This is the vessel of a single-use electroporation cuvette. Heights are from its standing plane, the rest from its vertical axis.

- Hold and seal two aluminium H profiles, 2 to 24 mm high. Each has an 11 x 1.1 mm wetted plate with its face at 2 mm, a 2 mm web, and a bare 12 x 1.1 mm contact plate with its face at 6.25 mm.
- Hold 700 µl between them, visibly. No glue.
- Admit a pipette tip 3.5 mm across for 25 mm, then 7 mm.
- Enter a 12.65 to 13 mm square pocket. Pockets 38 mm deep have a notch over one contact, 7.2 mm wide and 1.2 mm deep, from 32 mm up; fit these one way only.
- Take a snap cap: edge 17.8 mm across, 43.8 to 45 mm high; flat seal track 14.7 to 15.5 mm across. Its lips turn at 8.6 mm radius below.
- Survive 40 kGy of gamma.
- 500,000 a year.

The body has to grip metal, seal it and stay clear, so I injection mould it round the profiles in gamma-grade polycarbonate. Plastic fills the H channels and shrinks onto the wetted plates' edges, which lie at least 0.68 mm deep in the side walls. The floor is at 3 mm, 1 mm above the plates' lower ends.

The well holds 4 x 9.45 x 21 = 794 µl. Above it a throat opens flush from the metal, then ramps widen to the bore, so a tip meets no ledge.

The tube is 12.4 mm deep, which leaves the contacts 0.05 mm proud of the plastic above them and of the feet below. A 1 mm key centred at 35.5 mm makes it 13.45 mm deep, too much for a 38 mm deep pocket except at its notch.

The neck's corners reach 8.33 mm from the axis, inside the cap's lips. The side walls are drafted 0.5° both ways from the parting line. Between the feet the base is set back 0.5 mm, so that mould steel can carry the profiles.

The part in build123d (millimetres):

```python
"""Body."""

from math import radians, tan
from build123d import *

SIDE = 12.5  # standard cuvette square, across the contacts; goes into a sprung holder of 12.65 to 13
GAP = 4  # between the wetted faces: 250 V/cm for each 100 V, for pulses to 3 kV
DRAFT = 0.5
SLOPE = tan(radians(DRAFT))
EDGE_R = 0.3
ELECTRODE_Z = 2
ELECTRODE_H = 22
ELECTRODE_TOP = ELECTRODE_Z + ELECTRODE_H
PLATE_T = 1.1
CONTACT_W = 12
WETTED_W = 11  # the plastic shrinks onto its buried edges and ends, which seals the well
TIP_R = 0.2  # on those edges
WEB_T = 2
BODY_H = 45  # standard cuvette height
BODY_D = 12.4  # the contacts stand just proud of the plastic
CORNER_R = 0.5
RECESS_W, RECESS_H = 7.4, 0.8  # between the two feet, whose soles have no draft, so that it does not rock
SEAT_W, SEAT_DEPTH = 7, 0.5  # between the feet the base is set back: there each contact plate stands on the mould's steel
BORE, BORE_R = 10, 0.8  # standard cuvette inside, at the mouth
FUNNEL_Z = 28
THROAT_Z, THROAT_W = 26, 5  # tapers flush into the gap, so that no ledge stops a tip
FLOOR_Z = ELECTRODE_Z + 1  # the well holds 0.8 ml up to the top of the metal
LEAD_IN = 0.5  # at the mouth, which takes a pipette tip, and on the collar
NECK_Z, NECK_W, NECK_R = 39.8, 12.2, 0.8  # the side walls step in below the cap
STEP_DRAFT = 5  # on the edges of that step and of the pocket, and on the key
COLLAR_D, COLLAR_T = 17.8, 1.2  # a flange as thick as the wall; the cap seals on its top face
COLLAR_Z = BODY_H - COLLAR_T
COLLAR_CONE, ROOT_R = 0.4, 0.25  # draft and root of its underside
KEY_D, KEY_H, KEY_Z = 6.4, 1, 35.5  # on the rear wall; a holder that reaches so high has a notch for it
POCKET_Z, POCKET_H, POCKET_DEPTH = 16.6, 5.4, 0.1  # shallow pocket in the right wall
DIMPLE_Z, DIMPLE_D, DIMPLE_DEPTH = 25, 1.7, 0.5  # in the left wall at the throat, where the gate is cut back
HALF_H = [
    (WETTED_W / 2, GAP / 2, TIP_R),
    (WETTED_W / 2, GAP / 2 + PLATE_T, EDGE_R),
    (WEB_T / 2, GAP / 2 + PLATE_T, EDGE_R),
    (WEB_T / 2, SIDE / 2 - PLATE_T, EDGE_R),
    (CONTACT_W / 2, SIDE / 2 - PLATE_T, 0),
    (CONTACT_W / 2, SIDE / 2, EDGE_R),
]
H_SECTION = HALF_H + [(-x, y, r) for x, y, r in reversed(HALF_H)]
ELECTRODE_PLACES = [Location((0, 0, ELECTRODE_Z), (0, 0, turn)) for turn in (0, 180)]
ON_FLOOR = (Align.CENTER, Align.CENTER, Align.MIN)


def make_electrode():
    with BuildPart() as electrode:
        with BuildSketch() as section:
            Polygon(*[(x, y) for x, y, r in H_SECTION], align=None)
            for x, y, r in H_SECTION:
                if r:
                    fillet(section.vertices().sort_by_distance((x, y, 0))[0], r)
        extrude(amount=ELECTRODE_H)
    return electrode.part


def sample_room():
    """Bore, funnel, throat and well. The well has no draft on the metal, so that the wetted faces stay parallel."""
    with BuildPart() as room:
        with BuildSketch(Plane.XY.offset(BODY_H)):
            RectangleRounded(BORE, BORE, BORE_R)
        extrude(amount=FLOOR_Z - BODY_H)
        draft(room.faces().filter_by(Axis.Z, reverse=True), Plane.XY.offset(BODY_H), -DRAFT)
        with BuildSketch(Plane.YZ):
            Polygon((0, 0), (GAP / 2, 0), (GAP / 2, ELECTRODE_TOP), (THROAT_W / 2, THROAT_Z), (BORE / 2, FUNNEL_Z), (SIDE / 2, BODY_H), (0, BODY_H), align=None)
            mirror(about=Plane.YZ)
        extrude(amount=SIDE, both=True, mode=Mode.INTERSECT)
        fillet(room.edges().group_by(Axis.Z)[0].filter_by(Axis.Y), CORNER_R)
    return room.part


def tube_outline(width, depth, radius):
    """A square whose side walls are drafted both ways from the parting line at y = 0."""
    x, y = width / 2 - SLOPE * depth / 2, depth / 2
    with BuildSketch() as outline:
        Polygon((width / 2, 0), (x, y), (-x, y), (-width / 2, 0), (-x, -y), (x, -y), align=None)
        fillet(outline.vertices().filter_by(lambda v: abs(v.Y) > GAP), radius)
    return outline.sketch


electrode, room = make_electrode(), sample_room()
tube, neck = tube_outline(SIDE, BODY_D, CORNER_R), tube_outline(NECK_W, BODY_D, NECK_R)
rise = SIDE / 2 * tan(radians(STEP_DRAFT))
with BuildPart() as body:
    # Square tube, up to the step, which is highest at the parting line
    extrude(tube, amount=BODY_H)
    fillet(body.edges().group_by(Axis.Z)[0], EDGE_R)
    with BuildSketch(Plane.YZ):
        Polygon((-SIDE / 2, 0), (SIDE / 2, 0), (SIDE / 2, NECK_Z), (0, NECK_Z + rise), (-SIDE / 2, NECK_Z), align=None)
    extrude(amount=SIDE, both=True, mode=Mode.INTERSECT)
    # Neck
    extrude(Pos(0, 0, NECK_Z) * neck, amount=BODY_H - NECK_Z)
    # Collar
    with BuildSketch(Plane.XZ) as collar:
        Polygon((0, COLLAR_Z - COLLAR_CONE), (COLLAR_D / 2, COLLAR_Z), (COLLAR_D / 2, BODY_H), (0, BODY_H), align=None)
        fillet(collar.vertices().sort_by_distance((COLLAR_D / 2, BODY_H, 0))[0], LEAD_IN)
    revolve(axis=Axis.Z)
    fillet(body.edges().filter_by_position(Axis.Z, COLLAR_Z - COLLAR_CONE, COLLAR_Z - 0.01), ROOT_R)
    # Key
    with BuildSketch(Plane.XZ.offset(-BODY_D / 2)):
        with Locations((0, KEY_Z)):
            Circle(KEY_D / 2)
    extrude(amount=-KEY_H, taper=STEP_DRAFT)
    # Recess between the feet
    with BuildSketch(Plane.XZ):
        RectangleRounded(RECESS_W, 2 * RECESS_H, EDGE_R)
    extrude(amount=SIDE / 2, both=True, taper=-DRAFT, mode=Mode.SUBTRACT)
    # Seats of the electrodes
    with Locations((0, BODY_D / 2), (0, -BODY_D / 2)):
        Box(SEAT_W, 2 * SEAT_DEPTH, ELECTRODE_Z, align=ON_FLOOR, mode=Mode.SUBTRACT)
    # Pocket, open toward the front; its floor follows the wall's draft
    with BuildSketch(Plane.YZ.rotated((0, 0, -DRAFT)).offset(SIDE / 2 - POCKET_DEPTH)):
        with Locations((0, POCKET_Z)):
            Trapezoid(POCKET_H + 2 * rise, SIDE / 2, 90 - STEP_DRAFT, rotation=-90, align=(Align.CENTER, Align.MAX))
    extrude(amount=PLATE_T, mode=Mode.SUBTRACT)
    # Gate dimple
    with Locations(Location((-SIDE / 2, 0, DIMPLE_Z), (0, 90, 0))):
        Cone(DIMPLE_D / 2, 0, DIMPLE_DEPTH, align=ON_FLOOR, mode=Mode.SUBTRACT)
    # Sample room and its mouth
    add(room, mode=Mode.SUBTRACT)
    chamfer(body.faces().sort_by(Axis.Z)[-1].inner_wires()[0].edges(), LEAD_IN)
    # The plastic fills the electrodes' channels and stops behind the contact plates
    with Locations(*ELECTRODE_PLACES):
        add(electrode, mode=Mode.SUBTRACT)
        with Locations((0, SIDE / 2)):
            Box(2 * SIDE, 2 * PLATE_T, ELECTRODE_H, align=ON_FLOOR, mode=Mode.SUBTRACT)

result = body.part
```
